Requirements for the carrier of a robot's charging contacts, 2,000 a year:

- It hangs under a steel plate whose underside is 25 mm above the floor, and holds two brass contacts facing down.
- The contacts are 48 x 36 mm and 0.8 mm thick, centred 30 mm to each side of the middle. Their faces must lie 10 to 18 mm above the floor.
- Each contact has two holes for 3.5 mm thread-forming screws, 8 mm long, 16 mm to each side of its centre and 9 mm forward of it. A tab rises 22 mm forward of the centre and must pass freely. It ends 8 mm above the plate's underside, in an opening in the plate that is 20 mm wide, 16 mm from front to rear and centred on the tab.
- The plate has M4 threads 68 mm to each side of the middle, in line with the contacts' centres.
- On the charging station the contacts and their screws carry 54.6 V. Nothing live may touch the plate.
- The floor below is mopped daily.

The part is an insulator with screw bosses, needed in thousands, so I mould it in PBT, which takes thread-forming screws well and hardly takes up water. PA6 takes the same screws, but it swells with damp, by about 0.7 % from dry to room air and by over 2 % when soaked. Over the 136 mm between the M4 screws that is 1 mm and over 2.7 mm, and their 4.5 mm holes allow only 0.5 mm. Above a floor that is mopped daily a PA6 block would jam on its screws and bow. PBT grows by only about 0.1 %, or 0.14 mm here. The model gives the finished sizes, and the mould is cut larger by the shrinkage of PBT.

It is a shallow tray, 156 x 38 x 10 mm, open towards the plate. The height puts the contact faces at 25 - 10 - 0.8 = 14.2 mm above the floor. Floor and walls are 2 mm thick, with draft towards the open side.

Four bosses, 7 mm across at their tips, take the contact screws. Their holes are blind, 8 mm deep, which leaves 2 mm of plastic between a live screw and the steel. Two larger bosses reach the plate and pass the M4 screws, so tightening these presses on solid columns and does not bend the floor.

The block ends 19 mm forward of the contacts' centres, so their tabs rise in front of it without a slot.

The part in OpenSCAD (millimetres):

```openscad
// Contact block, the way up it hangs: z = 0 is its underside, 15 mm above the floor; x = y = 0 is midway between the contacts' centres, and forward is -Y.

$fn = 96;
eps = 0.01;

DRAFT = tan(1);
CLEAR = 4.5;  // clearance hole for M4, ISO 273 medium
PILOT = 2.7;  // hole and boss for a 3.5 thread-forming screw
BOSS = 7;
SIDES = [-1, 1];  // left and right, as seen from the front
BLOCK = [156, 38, 10];  // finished size in PBT; the mould is cut larger by its shrinkage
BLOCK_SCREW = 68;
CONTACT_X = 30;
CONTACT_SCREWS = [for (s = SIDES) [s * 16, -9]];

long = BLOCK[0];
wide = BLOCK[1];
high = BLOCK[2];
studs = [for (s = SIDES, p = CONTACT_SCREWS) [s * CONTACT_X + p[0], p[1], 0]];
posts = [for (s = SIDES) [s * BLOCK_SCREW, 0, 0]];

// A round boss or core pin that is d across where it starts and runs up; it widens with the draft, or narrows if that is negative.
module peg(d, length, draft = DRAFT) {
    cylinder(h = length, r1 = d / 2, r2 = d / 2 + draft * length);
}

// The same, running down from z.
module hanging_peg(z, d, length, draft = DRAFT) {
    translate([0, 0, z]) mirror([0, 0, 1]) peg(d, length, draft);
}

// A block with rounded corners, long by wide at its foot, that widens upwards with the draft.
module drafted_block(long, wide, r, height) {
    hull()
        for (x = SIDES, y = SIDES)
            translate([x * (long / 2 - r), y * (wide / 2 - r), 0])
                peg(2 * r, height);
}

difference() {
    union() {
        difference() {
            drafted_block(long, wide, 5, high);
            translate([0, 0, 2])
                drafted_block(long - 4, wide - 4, 3, high - 2 + eps);
        }
        for (p = studs) translate(p) hanging_peg(high, BOSS, high - 1);
        for (p = posts) translate(p) hanging_peg(high, BOSS + 1, high - 1);
    }

    // blind, as these screws are live on the dock
    for (p = studs)
        translate([p[0], p[1], -eps])
            peg(PILOT + 0.1, high - 2 + eps, -0.55 * DRAFT);

    for (p = posts)
        translate(p)
            hanging_peg(high + eps, CLEAR, high + 2 * eps, 0.55 * DRAFT);
}
```
